A rotor shaft's front ball bearing, 30 x 42 x 7 and sealed, sits in an aluminium plate from which its outer ring stands 0.2 mm proud. This part clamps that ring against about 300 N of axial thrust. The plate has three M3 threads, evenly spaced on a 49 mm circle about the bearing's axis. The bearing's outer ring is 1.9 mm thick radially, and the seal and inner ring inside it must stay free. Behind the bearing there is room 65 mm across and 5.5 mm deep before the spinning rotor, screw heads included. Three joints of each robot use it, 600 a year, in a closed and dry motor space.

A flat ring does this, so it is cut by laser from 1.5 mm DC01, then tumbled to take off the burrs and zinc plated. Turning would add nothing, since no diameter has to fit closely.

The bore is 39 mm. It laps the 42 mm outer ring by 1.5 mm and stays 0.4 mm clear of the ring's inner edge, so it cannot rub on the seal. The outside is 56 mm, which leaves 1.8 mm of metal outside the 3.4 mm screw holes and fits well inside the 65 mm.

Because the bearing stands 0.2 mm proud, the screws draw the ring down onto it and not onto the plate. Thrust to the rear puts about 100 N on each M3 screw, which is little. With button heads 1.65 mm high the whole stack is 3.2 mm deep, so more than 2 mm remains to the rotor.

The part in CadQuery (millimetres):

```python
"""Large bearing retainer, placed as in the robot's base joint: the bearing's axis is the upright line x = 150, y = 0, the face that lies on the bearing is at z = 980, and the rotor is above."""

import cadquery as cq

TUBE = 40
RAIL_Z = 185  # underside of the frame
DECK_T = 3
DECK_Z = RAIL_Z + TUBE + DECK_T
CAB_H = 540
TOP_Z = DECK_Z + CAB_H
BASE_X = 150
MAGNET = (100, 62, 70)
CARRIER_T = 8
MOUNT_Z = TOP_Z + MAGNET[2] + CARRIER_T
FOOT_H = 83
GAP = 2  # between a housing and the link that it turns
BEARING_W = 7
RETAINER_T, RETAINER_RIM, RETAINER_SCREWS = 1.5, 7, 3

gear_l = 42
journal = 30
bearing_d = journal + 12
clear = 3.4

result = (
    cq.Workplane("XY", origin=(BASE_X, 0, MOUNT_Z + FOOT_H + GAP + gear_l + BEARING_W))
    .circle(bearing_d / 2 + RETAINER_RIM)
    .circle(bearing_d / 2 - 1.5)
    .polarArray(bearing_d / 2 + RETAINER_RIM / 2, -90, 360, RETAINER_SCREWS)
    .circle(clear / 2)
    .extrude(RETAINER_T)
)
```
